Between the hip and the knee of a small walking robot's leg, one link joins the output discs of two servos whose parallel shafts lie 76 mm apart. Both discs sit on the same face of the link. Each is 20 mm across, has a hub 9.4 mm in diameter standing 2.4 mm proud of its face, and four holes for M2 screws on a 14.5 mm circle. Either servo can stall at 1.08 N m, and the lower leg's offset to one side twists the link with 0.2 N m, to which a dragging foot adds 0.36 N m. It is used in dry rooms and may be knocked by students. With six legs a robot and 300 robots, 1,800 links are made a year.

Both discs bolt to one face, so the link can be a flat plate: 2.28 mm aluminium 5052, laser-cut and tumbled. The disc holes are drilled in a jig, which keeps the 76 mm between shafts.

The link reaches at least 12 mm out round each shaft, enough to back the whole 20 mm disc. The hubs pass through 9.6 mm holes, so the discs lie flat and their centre screws stay within reach. Two M2 screws a disc are enough: at stall each carries 1.08 / 0.0145 = 74 N. They get 2.2 mm holes in line with the link; the other two positions have 1.5 mm spare holes.

Twist is what a thin plate resists worst. The least metal is across the hip's hub and spare holes, 24 - 9.6 - 2 x 1.5 = 11.4 mm, where 0.56 N m gives 3 x 560 / (11.4 x 2.28²) = 28 MPa. That leaves room for a three-cornered window in the middle. The plate rises to 38.5 mm above the knee shaft.

The part in CadQuery (millimetres):

```python
"""Thigh."""

import math
import cadquery as cq

THIGH_L = 76
HORN_PCD = 14.5
HUB_HOLE = 9.6
M2_CLEAR = 2.2
SPARE_HOLE = 1.5
PLATE = 2.28
THIGH_R = 12
THIGH_BACK = [(36, 18, 6), (68, 38.5, 6), (THIGH_L + THIGH_R, 38.5, 7)]  # x, y, radius of its corners
THIGH_BELLY = (43, -5.5, 6)
THIGH_WINDOW = [(34.5, 5.5, 0.4), (62, 5.5, 2.5), (60.5, 18.5, 1.5)]


def polar(r, degrees):
    return cq.Vector(r * math.cos(math.radians(degrees)), r * math.sin(math.radians(degrees)))


def touch(centre, r, point, way):
    """Where a line from point touches the circle; way 1 lies anticlockwise of the point, seen from the centre."""
    d = cq.Vector(point[:2]) - cq.Vector(centre)
    p = cq.Vector(centre) + polar(r, math.degrees(math.atan2(d.y, d.x) + way * math.acos(r / d.Length)))
    return p.x, p.y


def rounded(plate, corners):
    """The plate with its upright edges at corners (x, y, radius) rounded."""
    for x, y, r in corners:
        plate = plate.edges(cq.selectors.NearestToPointSelector((x, y, PLATE / 2))).fillet(r)
    return plate


def horn_holes(hub):
    """The hub's hole, two screw holes along x and two spare holes."""
    return (
        cq.Workplane("XY")
        .circle(hub / 2)
        .polarArray(HORN_PCD / 2, 0, 360, 2)
        .circle(M2_CLEAR / 2)
        .polarArray(HORN_PCD / 2, 90, 360, 2)
        .circle(SPARE_HOLE / 2)
        .extrude(PLATE)
    )


hip, knee, holes = (0, 0), (THIGH_L, 0), horn_holes(HUB_HOLE)
knee_arc = cq.Vector(knee) + polar(THIGH_R, -45)
outline = (
    cq.Workplane("XY")
    .moveTo(*touch(hip, THIGH_R, THIGH_BACK[0], 1))
    .lineTo(*THIGH_BACK[0][:2])
    .lineTo(*THIGH_BACK[1][:2])
    .lineTo(*THIGH_BACK[2][:2])
    .lineTo(THIGH_L + THIGH_R, 0)
    .threePointArc((knee_arc.x, knee_arc.y), touch(knee, THIGH_R, THIGH_BELLY, 1))
    .lineTo(*THIGH_BELLY[:2])
    .lineTo(*touch(hip, THIGH_R, THIGH_BELLY, -1))
    .threePointArc((-THIGH_R, 0), touch(hip, THIGH_R, THIGH_BACK[0], 1))
    .close()
    .extrude(PLATE)
)
window = cq.Workplane("XY").polyline([c[:2] for c in THIGH_WINDOW]).close().extrude(PLATE)

thigh = (
    rounded(outline, [*THIGH_BACK, THIGH_BELLY])
    .cut(rounded(window, THIGH_WINDOW))
    .cut(holes)
    .cut(holes.translate((THIGH_L, 0, 0)))
)

result = thigh
```
